This part carries a brushed motor inside a gearmotor and fixes the distance from its pinion to the first gear. Measure from the motor's axis.

The gear turns on a ground 3 mm pin at (7.42, 7.42), 10.5 mm away; keep the play between them to about 0.05 mm. The motor has a locating boss 6.45 across and 1.7 high, and two M3 threads at (6.01, -6.01) and (-6.01, 6.01). The M3 x 5 screws have 0.4 mm washers and may enter the can by 3 mm at most.

Two plastic shells grip the part by its edge, in facing rebates 33.4 x 34.4 with R5.2 corners and 0.75 deep each. Their rims must stay 0.5 mm apart. The shells' 2.2 mm screws pass at (13, -13.5) and (-13, 13.5). A held motor gives off 1.6 W. Yearly need: 800.

Two rebates of 0.75 mm and a gap of 0.5 make the plate 2 mm thick. That also buries the 1.7 mm boss and leaves 5 − 0.4 − 2 = 2.6 mm of screw in the can. Aluminium 6061-T6 stays flat and stiff at this thickness and spreads the motor's heat; a plastic plate would do neither as well.

The outline is laser-cut with 0.3 mm of play in the rebates, so the moulded shells don't decide the mesh. Two holes do: the motor's pilot at 6.5 mm and the pin's hole at 3.05, both reamed in one jig. Their play can shift the centres by 0.025 mm each, 0.05 in all.

The M3 holes are 3.4 mm and the case screws' holes 2.6, loose enough not to fight the pilot.

The model, in CadQuery:

```python
"""Motor plate."""

import math
import cadquery as cq

TAP_HOLE = 2.6
BODY_W = 35
BODY_H = 36
BODY_R = 6
MODULE = 0.5
PINION_TEETH = 12
WHEEL_TEETH = 30
CENTRES, PIN_ANGLE = MODULE * (PINION_TEETH + WHEEL_TEETH) / 2, 45
PIN_XY = (CENTRES * math.cos(math.radians(PIN_ANGLE)), CENTRES * math.sin(math.radians(PIN_ANGLE)))
PIN_BORE = 3.05
BULKHEAD_T = 2
BULKHEAD_INSET = 1.1
CASE_SCREWS = [(13, -13.5), (-13, 13.5)]
CAN_PILOT = 6.5
CAN_SCREWS = 17
CAN_HOLE_D = 3.4
CAN_HOLES = [(s * CAN_SCREWS / 2 * math.sin(math.radians(PIN_ANGLE)), -s * CAN_SCREWS / 2 * math.cos(math.radians(PIN_ANGLE))) for s in (1, -1)]


def body(height, inset=0):
    return (
        cq.Workplane("XY")
        .rect(BODY_W - 2 * inset, BODY_H - 2 * inset)
        .extrude(height)
        .edges("|Z")
        .fillet(BODY_R - inset)
    )


holes = (
    cq.Workplane("XY")
    .circle(CAN_PILOT / 2)
    .pushPoints([PIN_XY])
    .circle(PIN_BORE / 2)
    .extrude(BULKHEAD_T)
)
can_holes = cq.Workplane("XY").pushPoints(CAN_HOLES).circle(CAN_HOLE_D / 2).extrude(BULKHEAD_T)
case_holes = cq.Workplane("XY").pushPoints(CASE_SCREWS).circle(TAP_HOLE / 2).extrude(BULKHEAD_T)

plate = body(BULKHEAD_T, BULKHEAD_INSET).cut(holes).cut(can_holes).cut(case_holes)

result = plate
```
